This is the middle gear of a small reduction drive, used three times in a floor robot: 600,000 a year. It turns freely on a fixed 2 mm steel pin, between a case floor at 1.8 mm and a 3.8 mm thrust boss at 10.75 mm, measured from the case's outer face. An acetal pinion of 12 teeth, module 0.7, drives it at 21 mm centre distance, between 2.2 and 6.6 mm. It must slow that pinion 4:1 and drive acetal gears of module 0.8 between 6.6 and 10.6 mm: one of 48 teeth at 24 mm, one of 24 teeth at 14.4 mm, or both. All teeth are 20 degree involutes; pinions are shifted by +0.3 module and wheels by -0.3. The 48-tooth gear's peak torque is 0.7 N m. A further 200,000 a year, in the main brush's drive, run at 3,000 rpm between a brass pinion of the same 12 teeth and an acetal gear of 30 teeth at 16.8 mm, and take a pressed-in bronze bush, 4 mm outside and 8 long. The case is greased.

The ratio and centre distances settle the teeth: a 48-tooth wheel of module 0.7 and a 12-tooth pinion of module 0.8, moulded as one piece so that no joint carries the torque. The neighbours are acetal, but for the fast version's brass pinion, so this gear is nylon; unlike plastics wear each other less.

At the peak, the pinion's tooth takes 0.7 / 0.0192 = 36 N. With a form factor of 0.3 that is 36 / (4 x 0.8 x 0.3) = 38 MPa at the root, which occurs only at the motor's limit. That factor counts on a rounded root; from sharp corners there, nylon cracks. So these corners have a radius of 0.2 mm on the pinion and 0.15 mm on the wheel; the mating tips clear the roots by a quarter of the module, 0.2 and 0.175 mm, so they don't touch it. The wheel's base circle lies only 0.07 mm above its root, too low for this radius, so its involute starts where the radius ends, 0.15 mm up and still below the mating tips.

The wheel is cored to a 1.6 mm web beside the pinion, to keep sections even and the rim round. The hub leaves 0.15 mm of end play at each side. The gate sits on the pinion's end, 3 mm from the axis and outside the thrust boss, so its stub rubs on nothing.

The fast version has a thicker hub, and a seat slightly under 4 mm that grips the bush.

The model, in CadQuery:

```python
"""Second gear. In the main brush's drive it turns at 3000 rpm, on a bronze bush."""

import math
import cadquery as cq

FINE_DRAFT = 0.6  # degrees on the skin, seats and core pins
FINE_SLOPE = math.tan(math.radians(FINE_DRAFT))
THIN = 1.8
PLAY = 0.2
ORIGIN = (0, 0)


def polar(r, angle, at=ORIGIN):
    return (at[0] + r * math.cos(math.radians(angle)), at[1] + r * math.sin(math.radians(angle)))


PINION = 12
WHEEL_TEETH = 48
MEDIUM = 0.7
COARSE = 0.8
SHIFT, BACKLASH = 0.3, 0.12  # in modules
ROOT_COVE = {MEDIUM: 0.15, COARSE: 0.2}  # radii in the root corners of the wheel's and the pinion's teeth
FACE, LANE_B, LANE_A = 4, 2.2, 6.6  # face width, and where the two lanes of teeth begin above a case's outer face
GEAR_PIN = 2
GEAR_TOP = LANE_A + FACE
END_PLAY = 0.15


def tooth_flank(module, teeth):
    """Three points (radius, half angle) of an involute flank at 20 degrees, and the radii of the root and of its coves' upper ends. Pinions are shifted out and wheels in."""
    shift, pressure = SHIFT if teeth == PINION else -SHIFT, math.radians(20)
    pitch, involute = module * teeth / 2, lambda a: math.tan(a) - a
    base, root, tip = pitch * math.cos(pressure), pitch + module * (shift - 1.25), pitch + module * (shift + 1)
    half = (module * (math.pi / 2 + 2 * shift * math.tan(pressure)) - BACKLASH * module) / (2 * pitch) + involute(pressure)
    top = math.sqrt(root * (root + 2 * ROOT_COVE[module]))
    low = max(base, top)  # the involute starts no lower than the cove ends
    return [(r, math.degrees(half - involute(math.acos(base / r)))) for r in (low, (low + tip) / 2, tip)], root, top


def spur(module, teeth, z):
    """A spur gear's outline at level z, with one tooth on +x and a cove in each root corner."""
    (flank, root, top), cove = tooth_flank(module, teeth), ROOT_COVE[module]
    (low, low_angle), (mid, mid_angle), (tip, tip_angle) = flank
    turn = math.degrees(math.asin(cove / (root + cove)))  # from a gap's wall to the centre of its cove
    straight = low - top > 1e-6  # a straight wall between the involute and the cove
    wire = cq.Workplane("XY", origin=(0, 0, z)).moveTo(*polar(low, -low_angle))
    for k in range(teeth):
        middle = 360 * k / teeth
        left, right = middle + low_angle, middle + 360 / teeth - low_angle  # the gap's walls
        wire = (
            wire.threePointArc(polar(mid, middle - mid_angle), polar(tip, middle - tip_angle))
            .lineTo(*polar(tip, middle + tip_angle))
            .threePointArc(polar(mid, middle + mid_angle), polar(low, left))
        )
        if straight:
            wire = wire.lineTo(*polar(top, left))
        fall = polar(cove, left + turn / 2 - 135, polar(root + cove, left + turn))
        rise = polar(cove, right - turn / 2 + 135, polar(root + cove, right - turn))
        wire = (
            wire.threePointArc(fall, polar(root, left + turn))
            .threePointArc(polar(root, middle + 180 / teeth), polar(root, right - turn))
            .threePointArc(rise, polar(top, right))
        )
        if straight:
            wire = wire.lineTo(*polar(low, right))
    return wire.close()


def lathe(profile):
    """Revolves a profile of (radius, level) about the gear's axis."""
    return cq.Workplane("XZ").polyline(profile).close().revolve(360, (0, 0, 0), (0, 1, 0))


def seat(d, mouth, floor, lead=0.3):
    """A round seat with draft and a lead-in chamfer at its mouth. d holds at its floor."""
    r = d / 2 + (floor - mouth) * FINE_SLOPE
    return lathe([(0, mouth), (r + lead, mouth), (r, mouth + lead), (d / 2, floor), (0, floor)])


def cored_wheel(module, teeth, z, hub):
    """A moulded wheel: toothed rim, thin web and hub."""
    rim, web = module * (teeth / 2 - 1.6) - 1.8, 1.6
    low, high = z + FACE - web, z
    core = lathe([(hub / 2 + 0.2, low), (rim - 0.2, low), (rim, high), (hub / 2, high)])
    return spur(module, teeth, z).extrude(FACE).cut(core)


foot = THIN + END_PLAY
pinion = spur(COARSE, PINION, LANE_B + FACE).extrude(LANE_A - LANE_B)
sleeve = cq.Workplane("XY", origin=(0, 0, foot)).circle(4.6 / 2).extrude(GEAR_TOP - foot)

result = (
    cored_wheel(MEDIUM, WHEEL_TEETH, LANE_B, 6)
    .union(pinion)
    .union(sleeve)
    .cut(seat(GEAR_PIN + PLAY, foot, GEAR_TOP))
)
```
